Lid for a small electronics case that stands on a workbench beside a test rig.

The case is an open sheet-metal tray, 140 mm long and 128 mm wide outside. Inside stand four hexagon pillars, 5.5 mm across flats, with M3 threads in their tops. They are spaced 90 mm along the length and 100 mm across, centred in the tray. The pillars carry the lid; the tray's walls end 0.3 mm below it.

The top must be flat, with no screw heads standing up, since people will put tools and shafts down on it. It comes off for service with a hex key. Nothing is mounted on it and it needs no openings. Dry indoor use, 5 a year.

A flat lid on four pillars needs no bends: the pillars locate it and the tray's walls close the sides. So it is one laser-cut blank of 5052 aluminium, 140 x 128 mm to match the tray, with 1.5 mm corner radii.

The flush screws decide the thickness. An M3 countersunk head is 6.72 mm across, and its cone down to the 3.4 mm hole is 1.66 mm deep. In 1.5 mm sheet it would break through and leave a sharp edge on the pillar. At 3.04 mm, 1.38 mm of straight hole remains under the cone, and the head pulls on solid metal. The same thickness keeps the lid stiff between pillars 90 to 100 mm apart when a shaft is laid on it.

The holes are drilled and countersunk after cutting, and the blank is tumbled to take off the laser's burr, because hands touch every edge.

The model, in build123d:

```python
"""Instrument lid."""

from build123d import *

CLEAR = {3: 3.4, 4: 4.5, 5: 5.5, 6: 6.6, 8: 9.0}
FLAT_HEAD = {3: (6.72, 2.0), 6: (13.44, 4.0)}  # ISO 10642: head, key
CASE_L = 140
CASE_W = 128
CASE_POSTS = (90, 100)
LID_T = 3.04
Z = Vector(0, 0, 1)
DOWN = (Align.CENTER, Align.CENTER, Align.MAX)
BOTH = (-1, 1)


def on(x, y, z, way=Z):
    """A place on a face whose normal is way: holes and screws go in against it."""
    return Plane(origin=(x, y, z), z_dir=way).location


def bore(places, d, depth):
    with Locations(*places):
        Cylinder(d / 2, depth, align=DOWN, mode=Mode.SUBTRACT)


def sink(places, d, depth):
    """A 90 degree cone from d at the face."""
    with Locations(*places):
        Cone(d / 2 - depth, d / 2, depth, align=DOWN, mode=Mode.SUBTRACT)


def countersunk(places, m, depth):
    bore(places, CLEAR[m], depth)
    sink(places, FLAT_HEAD[m][0], (FLAT_HEAD[m][0] - CLEAR[m]) / 2)


CASE_POST_AT = [(a * CASE_POSTS[0] / 2, b * CASE_POSTS[1] / 2) for a in BOTH for b in BOTH]

with BuildPart() as lid:
    with BuildSketch():
        RectangleRounded(CASE_L, CASE_W, 1.5)
    extrude(amount=LID_T)
    countersunk([on(x, y, LID_T) for x, y in CASE_POST_AT], 3, LID_T)

result = lid.part
```
